Inside a motor's steel terminal box, six leads meet a three-phase supply of 220 or 380 V, at up to 1.1 A. You are designing the board that holds the six terminals.

Each terminal is an M4 x 16 hexagon screw standing head down; the head is 7 mm across flats and 2.8 mm high. The fitter tightens nuts from above and cannot hold the heads. Three links, 8 mm wide with holes 14 mm apart, join the terminals in pairs for 220 V. Laid across, they must also give star for 380 V.

Measure from the box floor, midway between the board's two M4 fixing screws, which are at y = ±24.5; x points to the cable gland. The leads come up through the floor at x = -5, y = 0. Two screw heads, 3.6 mm high, lie at (-12, ±21). The box walls are at x = -24 and y = ±34, and the cable needs everything beyond x = 15. The motor warms the box. Make it for 12,000 units a year.

The terminals stand in two rows of three, 14 mm apart both ways, so the same links fit along or across. Neighbouring links then have 14 - 8 = 6 mm of air between them.

I press the board from bakelite in a heated mould. It insulates, and as a thermoset it does not soften or creep much under the nuts in a warm box, so the contacts stay tight.

The block is 25 x 40 mm and 10 mm high. From below, six hexagonal pockets go 7 mm deep and leave 3 mm of material to clamp on. They narrow to about 7.2 mm across flats, so a 7 mm head fits but cannot turn.

The leads arrive right under the board. Two legs, 7 mm high, lift it so that they can spread out and round its edges. This also clears the screw heads on the floor and keeps the live heads 11 mm above the steel floor. The fixing screws pass through ears and legs outside the block. Walls, pockets and fixing holes have 1 to 1.5° of draft.

The model, in CadQuery:

```python
"""Terminal board. z = 0 is the underside of the block, 7 mm above the box floor."""

from math import cos, radians, sin, tan
import cadquery as cq

DRAFT = 1.5
M4_CLEAR = 4.5
BLOCK_W = 25
BLOCK_L = 40
BLOCK_H = 10
BLOCK_TOP = 3
EAR_Y = 24.5
EAR_D = 9
EAR_H = 3.5
POST_PITCH = 14
BLOCK_LEG = 7


def peg(d, root, tip, draft=DRAFT):
    """A drafted boss or core pin, d across at its tip."""
    root_r = d / 2 + abs(tip - root) * tan(radians(draft))
    return (
        cq.Workplane("XZ")
        .polyline([(0, root), (root_r, root), (d / 2, tip), (0, tip)])
        .close()
        .revolve(360, (0, 0, 0), (0, 1, 0))
    )


outline = cq.Sketch().rect(BLOCK_W, BLOCK_L).vertices().fillet(5)
block = cq.Workplane("XY").placeSketch(outline).extrude(BLOCK_H, taper=1)

ears = cq.Workplane("XY").slot2D(2 * EAR_Y + EAR_D, EAR_D, 90).extrude(EAR_H, taper=1)
block = block.union(ears)

for y in (-EAR_Y, EAR_Y):  # legs: the stator's leads come up under the board
    block = block.union(peg(EAR_D - 0.5, 0, -BLOCK_LEG).translate((0, y, 0)))
    for end in (-BLOCK_LEG, EAR_H):
        block = block.cut(peg(M4_CLEAR, end, 0, 1).translate((0, y, 0)))

# pockets that keep the posts' heads from turning
corner_r = 3.7 / cos(radians(30))
corners = [
    (corner_r * cos(radians(a)), corner_r * sin(radians(a))) for a in range(30, 390, 60)
]
pocket = (
    cq.Workplane("XY")
    .polyline(corners)
    .close()
    .extrude(BLOCK_H - BLOCK_TOP, taper=1)
)
for x in (-POST_PITCH / 2, POST_PITCH / 2):
    for y in (-POST_PITCH, 0, POST_PITCH):
        block = block.cut(pocket.translate((x, y, 0)))

holes = (
    cq.Workplane("XY")
    .rarray(POST_PITCH, POST_PITCH, 2, 3)
    .circle(M4_CLEAR / 2)
    .extrude(BLOCK_H)
)

result = block.cut(holes)
```
